Top closure of a fork's damper leg, from which the oil cartridge hangs. Heights are from the rim under its head.

- Steel tube: M30 x 1 inside, from 2 mm below the rim. Above it a 30.4 mm bore, sealed by a 28 x 1.5 O-ring.
- Cartridge tube: 25 mm outside, its end 14 mm below the rim, M22 x 1 inside behind a 22.4 mm mouth. O-ring 20 x 1.5.
- Lock spindle: 7.96 mm stem carrying an O-ring. Its 10.5 mm shoulder pushes up at 23 mm below the rim with up to 1,180 N.
- Knob underside 3.9 mm above the rim. Two 3 mm balls, opposite each other at radius 11 mm, centres 2.95 mm up, on springs 8 mm long, hold it. A 2.5 x 8 pin at radius 7.5 mm, a quarter turn from the balls and 6 mm above the rim at its top, stops it.
- 28 mm socket; 41 mm recess.
- Salt and rain; 30,000 yearly.

Two fine threads, three sealed diameters and a shoulder load call for metal. 6061-T6 turns cleanly and, anodised black, stands up to salt. The cap is turned, its 28 mm hexagon milled, and it is tumbled to take off burrs that would cut the O-rings.

The M30 thread runs down to 14 mm and the M22 spigot 9 mm further. Each thread's relief doubles as its O-ring groove, which saves a cut. Both rings are squeezed by a fifth.

The bore is 8 mm, with a cone from 8.8 mm at the foot to lead the spindle's ring in. The shoulder then bears on a ring between 8.8 and 10.5 mm, 26 mm², at about 46 MPa under 1,180 N.

Ball holes are 3.1 mm and 10 mm deep from the head's top. The pin is pressed 5.5 mm into a 2.48 mm hole, which is a millimetre deeper so that the pin does not bottom. The head is 3.5 mm high and clears the knob by 0.4 mm.

The model, in CadQuery:

```python
"""Damper cap."""

from math import cos, radians

import cadquery as cq

CAP_M = 30
CAP_ROOT, GLAND_W = 28, 2.2  # a thread's relief is also the groove of its O-ring
CAP_D, CAP_FLANGE, CAP_H, CAP_HEX = 34, 1.2, 3.5, 28  # for a 28 mm socket
STEM_D = 8
DETENT_R = 11
DETENT_HOLE = 3.1
DETENT_DEPTH = 10
STOP_R, STOP_D, STOP_L, STOP_PROUD, STOP_GRIP = 7.5, 2.5, 8, 2.5, 0.02
TUBE_M = 22
SPIGOT_L, GLAND_D, DAMPER_CAP_L = 9, 20, 14
RING_LEAD_D, RING_LEAD_L = 8.8, 1.5  # leads the spindle's ring into the cap


def turned(*corners):
    """A body of revolution about Z through (diameter, z) corners."""
    section = cq.Workplane("XZ").polyline([(d / 2, z) for d, z in corners]).close()
    return section.revolve(360, (0, 0, 0), (0, 1, 0))


def threaded(m, z0, z1, relief_w=GLAND_W):
    """Corners of a fine thread that runs from a shoulder at z0, over its relief, to a chamfered end at z1."""
    way, root = (1 if z1 > z0 else -1), GLAND_D if m == TUBE_M else CAP_ROOT
    relief = z0 + way * relief_w
    return [(root, z0), (root, relief), (m, relief), (m, z1 - way * 0.7), (m - 1.4, z1)]


def cap_head():
    return (
        cq.Workplane("XY")
        .circle(CAP_D / 2)
        .extrude(CAP_FLANGE)
        .faces(">Z")
        .workplane()
        .polygon(6, CAP_HEX / cos(radians(30)))
        .extrude(CAP_H - CAP_FLANGE)
    )


foot = -DAMPER_CAP_L - SPIGOT_L
body = turned((0, 0), *threaded(CAP_M, 0, -DAMPER_CAP_L), *threaded(TUBE_M, -DAMPER_CAP_L, foot), (0, foot))
bore = turned((0, foot), (RING_LEAD_D, foot), (STEM_D, foot + RING_LEAD_L), (STEM_D, CAP_H), (0, CAP_H))

cap = (
    cap_head()
    .union(body)
    .cut(bore)
    .faces(">Z")
    .workplane(origin=(0, 0, CAP_H))
    .pushPoints([(DETENT_R, 0), (-DETENT_R, 0)])
    .hole(DETENT_HOLE, DETENT_DEPTH)
    .faces(">Z")
    .workplane(origin=(0, 0, CAP_H))
    .pushPoints([(0, STOP_R)])
    .hole(STOP_D - STOP_GRIP, STOP_L - STOP_PROUD + 1)
)

result = cap
```
